A slim crossed roller bearing in a robot joint has to be held on its seat. Measure from the free face of its inner ring, away from the bearing. The ring's bore is 60 mm and its face may be pressed on up to Ø65.

The steel seat carries an external M60 × 0.75 thread that ends 4 mm from that face; the first millimetre is a thread relief. A turning flange surrounds the spot, with a Ø66 recess whose floor lies 4.5 mm from the ring's face.

The bearing passes tilting moments up to 105 N m, in both directions. It runs in grease. The part is fitted once on the bench and comes off only if the bearing is changed. Quantity: 3,000 a year.

There are 4.5 mm of height and 3 mm beside the thread, too little for a clamp plate with screws. A plain ring nut fits. It is turned from C45, threaded M60 × 0.75, milled and blackened.

It is 4 mm high and Ø65 outside, which leaves 0.5 mm to the turning flange on both sides and stays on the ring's permitted face. A tilt of 105 N m pulls with about 2 × 105 / (π × 0.031) = 2.2 kN on half the ring. Over 94 mm of thread length that is 23 N/mm, little for steel.

Four slots, 3 mm wide and 1.2 mm deep, in the free face take a pronged socket. Thread locker keeps the nut from working loose as the moment reverses.

The part in FreeCAD (millimetres):

```python
"""Inner ring nut."""

import FreeCAD as App
import Part
from FreeCAD import Vector

LEAD = 0.4  # lead-in chamfer
QUARTERS = range(45, 360, 90)
SLIM_BORE = 60
SLIM_INNER_LAND = 65
NUT_H = 4
NUT_SLOT = 3
NUT_SLOT_DEEP = 1.2
ORIGIN = Vector(0, 0, 0)
Z_AXIS = Vector(0, 0, 1)

inside = SLIM_BORE
outside = SLIM_INNER_LAND

ring = Part.makeCylinder(outside / 2, NUT_H).cut(Part.makeCylinder(inside / 2, NUT_H))
ring = ring.makeChamfer(LEAD, [e for e in ring.Edges if isinstance(e.Curve, Part.Circle)])
# the seam of the round faces lies in a slot
ring = ring.rotated(ORIGIN, Z_AXIS, QUARTERS[0])

slot = Part.makeBox(
    outside - inside,
    NUT_SLOT,
    NUT_SLOT_DEEP,
    Vector((inside + outside) / 4 - (outside - inside) / 2, -NUT_SLOT / 2, NUT_H - NUT_SLOT_DEEP),
)

result = ring.cut([slot.rotated(ORIGIN, Z_AXIS, angle) for angle in QUARTERS])
Part.show(result)
```
